- Elbow-shaped link of a robot's wrist: it rolls with the forearm's reducer and carries the bend axis.
- Datum: crossing of roll axis (z, toward the tool) and bend axis (y).
- Roll reducer: output face at z = −303, 256 mm pilot, 24 M10 on a 220 mm circle, one 10 mm pin at 45°.
- Bend reducer: output face at y = 84, 170 mm pilot, 12 M12 on 124 mm.
- Opposite side: a bearing housing at y = −66, 56 mm pilot, six M6 on 70 mm.
- Inside: an 84 mm sleeve along z up to −71, whose 120 mm flange and screw heads reach z = −289, then bevel gears up to 82 mm across. Sleeve and the gears on z are in place before this part goes on; the other gears come in from the sides.
- A fork swings round it by ±120°, with cheeks at y = −69 and 90. It leaves a radius of 58.8 mm at y = −66, 59.5 at −63, 71 from −46 to 10, and 111 near the far cheek. At ±120° it comes within 57 mm of the roll axis, at z = −54.
- Loads: 5,000 N m bending, 3,900 N m twist.
- Holds grease. 200 a year.

Two flanges at right angles, joined by a hollow neck full of gears, make a casting. Ductile iron takes the shocks of a crash. A tee-shaped core forms the inside, and 3 mm of stock is left on the three machined ends.

The neck is 112 mm outside and 88 mm inside, 2 mm clear of the sleeve all round. Even if it saw the full 5,000 N m, its 85 cm³ would carry 59 MPa, with 23 MPa of shear from the twist. From there the outside flares in steps to the 272 mm flange, so that no sharp corner carries the bending.

The flange is 34 mm thick, with cored pockets that sink the screw seats 9 mm. They are faced from behind. A 5 mm lip centres it on the reducer.

On the bend side a 216 mm disc holds the reducer in a recess 3 mm deep. Its face at y = 87 and the near one at −66 each clear the fork by 3 mm. Reamed 6 mm holes in both rims take a zero gauge.

In two places the part steps back from the fork, so that rough castings can't rub there. The near end is 112 mm across from its face to y = −50, which gives 2.8 mm; 118 mm would leave 0.5 mm at y = −63. At ±120° the fork would pass a round neck by 0.8 mm at z = −54; the neck has two flats there, at x = ±54 from z = −75 to −35, which give 3 mm. Their ends slope at 45°, to keep sharp steps out of the neck. They leave 10 mm of wall, and even a neck of 108 mm all round would carry only 72 MPa.

CAD program (FreeCAD, mm):

```python
"""Wrist body."""

import math
import FreeCAD as App
import Part
from FreeCAD import Vector

FOREARM = 1270  # elbow to wrist centre, along the roll axis
STOCK, SEAT_STOCK = 3, 2  # machining stock on castings, and on the bolt seats in their cored pockets
DRAFT = 1.2  # degrees
SLOPE = math.tan(math.radians(DRAFT))
LEAD_IN = 1
PITCH = {6: 1, 12: 1.75}
TAP_DRILL = {6: 5, 12: 10.2}
CLEAR = {10: 11}
SINK = {10: 18}
POINT = 0.3  # a drill's point, in diameters


def circle(d, count, start=0):
    """Points evenly spaced on a circle."""
    return at_angles(d, [start + 360 * k / count for k in range(count)])


def at_angles(d, angles):
    return [(d / 2 * math.cos(math.radians(a)), d / 2 * math.sin(math.radians(a))) for a in angles]


def shift(x, y, z):
    return App.Placement(Vector(x, y, z), App.Rotation())


def spin(axis, angle):
    return App.Placement(Vector(0, 0, 0), App.Rotation(axis, angle))


def up(z):
    return shift(0, 0, z)


def down(z):
    return shift(0, 0, z) * spin(Vector(1, 0, 0), 180)


def flank(side, offset=0):
    """The plane that faces the near (-1) or far (1) side, at that distance from the roll axis."""
    turned = App.Rotation(Vector(-side, 0, 0), Vector(0, 0, 1), Vector(0, side, 0), "ZXY")
    return App.Placement(Vector(0, side * offset, 0), turned)


def radial(angle, r, z, plane):
    """The plane that faces outward at that angle, radius and height about a plane's normal."""
    return plane * spin(Vector(0, 0, 1), angle) * shift(r, 0, z) * spin(Vector(0, 1, 0), 90)


NEAR, FAR = -1, 1


def turn(section, plane):
    """Revolves a half section of (diameter, z) about the plane's normal."""
    points = [Vector(d / 2, 0, z) for d, z in section]
    face = Part.Face(Part.makePolygon(points + points[:1]))
    solid = face.revolve(Vector(0, 0, 0), Vector(0, 0, 1), 360)
    return solid.transformed(plane.toMatrix())


def seat(plane, d, top, floor):
    """A recess, machined from top down to floor, with a lead-in at its mouth."""
    above = top + STOCK + 1
    return turn([(0, floor), (d, floor), (d, top - LEAD_IN), (d + 2 * (above - top + LEAD_IN), above), (0, above)], plane)


def facing(plane, d, z, inner):
    """A ring face at z between two diameters."""
    top = z + STOCK + 1
    return turn([(inner, z), (d, z), (d, top), (inner, top)], plane)


def drill(plane, points, kind, d, depth):
    """Holes that start on a plane. tap: d is the thread; flat and ream: blind."""
    if kind == "flat":
        foot = [(0, -depth)]
    else:
        if kind == "tap":
            bit = TAP_DRILL[d]
            tip = round(depth + 2 * PITCH[d] + POINT * bit, 1)
        else:
            bit = d - 0.3
            tip = round(depth + 0.2 + POINT * bit, 1)
        foot = [(0, -tip), (bit, POINT * bit - tip), (bit, -depth)]
    section = foot + [(d, -depth), (d, 1), (0, 1)]  # the cutter stands 1 proud of the plane
    return [turn(section, plane * shift(x, y, 0)) for x, y in points]


def zero_hole(plane):
    """One of a pair across a joint. The two pins of the mastering gauge enter them only when the axis stands at zero"""
    return drill(plane, [(0, 0)], "ream", 6, 8)


ROLL_OUTPUT_D, ROLL_BOLT_CIRCLE, ROLL_BOLT_COUNT = 256, 220, 24  # of the roll reducer's output
BEND_OUTPUT_D, BEND_BOLT_CIRCLE, BEND_BOLT_COUNT = 170, 124, 12  # of the bend reducer's output
ROLL_OUTPUT_Z = 967
ROLL_ZERO = -90
WRIST_Z = ROLL_OUTPUT_Z - FOREARM
WRIST_FLANGE_D, WRIST_FLANGE_T, WRIST_SINK, WRIST_NECK, WRIST_BORE = 272, 34, 9, 112, 88
BARREL_END, BEND_OUTPUT_Y, WRIST_DISC_D = 66, 84, 216
WRIST_DISC_Y = BEND_OUTPUT_Y + 3 + STOCK  # as cast
CROSS_PILOT, CROSS_BOLTS = 56, circle(70, 6)  # of the bearing housing, which also carries the fork's near cheek
WRIST_BOLTS = circle(ROLL_BOLT_CIRCLE, ROLL_BOLT_COUNT, 180 / ROLL_BOLT_COUNT)
WRIST_SEAT_Z = WRIST_Z + WRIST_FLANGE_T - WRIST_SINK + SEAT_STOCK
BARREL = flank(FAR) * spin(Vector(0, 0, 1), -90)  # its sections start on the side of the neck


def wrist_room():
    bore = turn([(0, WRIST_Z - 30), (132, WRIST_Z - 30), (132, WRIST_Z + 20), (WRIST_BORE + 8, WRIST_Z + 50),
                 (WRIST_BORE, WRIST_Z + 80), (WRIST_BORE, 0), (0, 0)], up(0))
    cross = turn([(0, -45), (70, -45), (92, -34), (92, 100), (0, 100)], BARREL)
    return bore.fuse(cross).removeSplitter()


def wrist_body_casting():
    lip, top = WRIST_Z - 5 - STOCK, WRIST_Z + WRIST_FLANGE_T
    neck = turn([(0, lip), (WRIST_FLANGE_D, lip), (WRIST_FLANGE_D, top - 3), (WRIST_FLANGE_D - 6, top), (196, top),
                 (186, top + 4), (176, top + 10), (156, top + 17), (134, top + 27), (120, top + 42),
                 (WRIST_NECK + 2, top + 70), (WRIST_NECK, 0), (0, 0)], up(0))
    barrel = turn([(0, -BARREL_END - STOCK), (WRIST_NECK, -BARREL_END - STOCK), (WRIST_NECK, -50), (118, -46), (120, 0),
                   (128, 24), (152, 46), (WRIST_DISC_D - 18, 66), (WRIST_DISC_D, 72), (WRIST_DISC_D, WRIST_DISC_Y),
                   (0, WRIST_DISC_Y)], BARREL)
    body = neck.fuse(barrel).removeSplitter()
    for side in (-1, 1):  # flats on the neck, at -x and +x, where the fork passes at the ends of its swing
        points = [Vector(side * x, -20, z) for x, z in [(54, -75), (54, -35), (60, -29), (60, -81)]]
        flat = Part.Face(Part.makePolygon(points + points[:1])).extrude(Vector(0, 40, 0))
        body = body.cut(flat)
    body = body.cut(wrist_room())
    r = (SINK[10] + 2.5) / 2
    pockets = [Part.makeCone(r - WRIST_SINK * SLOPE, r, WRIST_SINK, Vector(x, y, WRIST_SEAT_Z)) for x, y in WRIST_BOLTS]
    return body.cut(pockets)


casting = wrist_body_casting()
cuts = [
    facing(down(0), WRIST_FLANGE_D + 8, 5 - WRIST_Z, ROLL_OUTPUT_D - 12),
    seat(down(0), ROLL_OUTPUT_D, 5 - WRIST_Z, -WRIST_Z),
    facing(flank(FAR), WRIST_DISC_D + 6, BEND_OUTPUT_Y + 3, BEND_OUTPUT_D - 12),
    seat(flank(FAR), BEND_OUTPUT_D, BEND_OUTPUT_Y + 3, BEND_OUTPUT_Y),
    facing(flank(NEAR), 124, BARREL_END, 44),
    seat(flank(NEAR), CROSS_PILOT, BARREL_END, 40),
]
holes = [
    drill(up(WRIST_SEAT_Z), WRIST_BOLTS, "flat", CLEAR[10], WRIST_SEAT_Z - WRIST_Z + 1),
    drill(down(WRIST_Z), at_angles(ROLL_BOLT_CIRCLE, [-45]), "ream", 10, 13),
    zero_hole(radial(ROLL_ZERO, WRIST_FLANGE_D / 2, WRIST_Z + 12, up(0))),
    zero_hole(radial(0, WRIST_DISC_D / 2, BEND_OUTPUT_Y - 5, flank(FAR))),
    drill(flank(FAR, BEND_OUTPUT_Y), circle(BEND_BOLT_CIRCLE, BEND_BOLT_COUNT, 180 / BEND_BOLT_COUNT), "tap", 12, 20),
    drill(flank(NEAR, BARREL_END), CROSS_BOLTS, "tap", 6, 12),
    drill(up(WRIST_SEAT_Z), WRIST_BOLTS, "flat", SINK[10], SEAT_STOCK),
]

piece = casting
for cutter in cuts:
    piece = piece.cut(cutter)
for cutters in holes:
    piece = piece.cut(cutters)

result = piece.removeSplitter()
Part.show(result)
```
